A resin-cast current transformer needs leads from a ring winding to its terminals. Design the lead for the winding that is nearer the terminals.

Datum is the centre of the foot, y toward the terminals, z up. The lead lies in a plane at x = 8 or x = -8. The winding's flat face is at y = 51, and its lowest part there spans z = 30 to 60. The terminal's tail has a vertical 2.1 mm hole at y = 122.5, from z = 126 to 136. Between them stands an earthed plate, y = 108 to 116, with a slot 6 mm wide that ends in a half round at z = 17. A steel plate closes the foot at z = 0. Keep the lead off both plates. It must hold its shape while resin is poured round it. It carries 5 A always and 100 A for 4 s. Yearly number: 1,800.

The short way past the earthed plate is its slot, so the lead drops from the terminal, runs through at z = 14, and rises against the winding. At that height it is in the centre of the slot's round end, with 2 mm to the metal, and 13 mm above the foot plate. Resin fills both gaps.

Solid copper wire of 2 mm keeps its bends in the mould, which stranded wire wouldn't. Its 3.1 mm² carries 5 A at 1.6 A/mm². In a fault, 100 A for 4 s warms it by some 20 K.

It has two bends of 4 mm radius, both in one plane, so the same piece fits at either x. The upper end passes right through the terminal's hole to z = 136. The lower end reaches z = 56, and so laps the winding's face by about 26 mm for the solder. The wire is about 231 mm long before bending.

The model, in FreeCAD:

```python
"""Near secondary lead. It is drawn at x = 0, and moves to x = 8 or x = -8 in the transformer; y and z are the transformer's."""

import math

import FreeCAD as App
import Part
from FreeCAD import Vector

GLUE_LINE = 0.1
PRIMARY_T = 12
PRIMARY_LOW_Y = 76
SCREEN_T = 8
SCREEN_Y = PRIMARY_LOW_Y + PRIMARY_T + 20
CORE_W = 40
CORE_Y = 27
WINDING_T = 4
SMALL_INSERT = (5, 10, 20)
CT_BOX_Z = 105
CT_STUDS = [(k * 16, 26) for k in (-1.5, -0.5, 0.5, 1.5)]
CT_STUD_Y = SCREEN_Y + SCREEN_T + 4 + SMALL_INSERT[2]
LEAD_D, LEAD_R, LEAD_HOLE_Z, LEAD_LOW_Z, LEAD_END_Z = 2, 4, 17.5, 14, 56  # from the windings to their inserts


def lead_path(far):
    """From the tail of its insert down to the near winding, or under both to the far one; its end laps the winding's face."""
    y, top = CT_STUD_Y - LEAD_HOLE_Z, CT_BOX_Z + CT_STUDS[0][1] + SMALL_INSERT[1] / 2
    lap = (-1 if far else 1) * (CORE_Y + CORE_W / 2 + WINDING_T + (LEAD_D + GLUE_LINE) / 2)
    return [(y, top), (y, LEAD_LOW_Z), (lap, LEAD_LOW_Z), (lap, LEAD_END_Z)]


d = LEAD_D
points = [Vector(0, y, z) for y, z in lead_path(far=False)]
radius = LEAD_R

# straight runs joined by an arc at each square corner
edges = []
start = points[0]
for before, corner, after in zip(points, points[1:], points[2:]):
    u = (before - corner).normalize() * radius
    v = (after - corner).normalize() * radius
    middle = corner + (u + v) * (1 - math.sqrt(0.5))
    edges.append(Part.LineSegment(start, corner + u).toShape())
    edges.append(Part.Arc(corner + u, middle, corner + v).toShape())
    start = corner + v
edges.append(Part.LineSegment(start, points[-1]).toShape())
path = Part.Wire(edges)

profile = Part.Wire(Part.Circle(points[0], Vector(0, 0, 1), d / 2).toShape())
wire = path.makePipeShell([profile], True, False)

result = wire
Part.show(result)
```
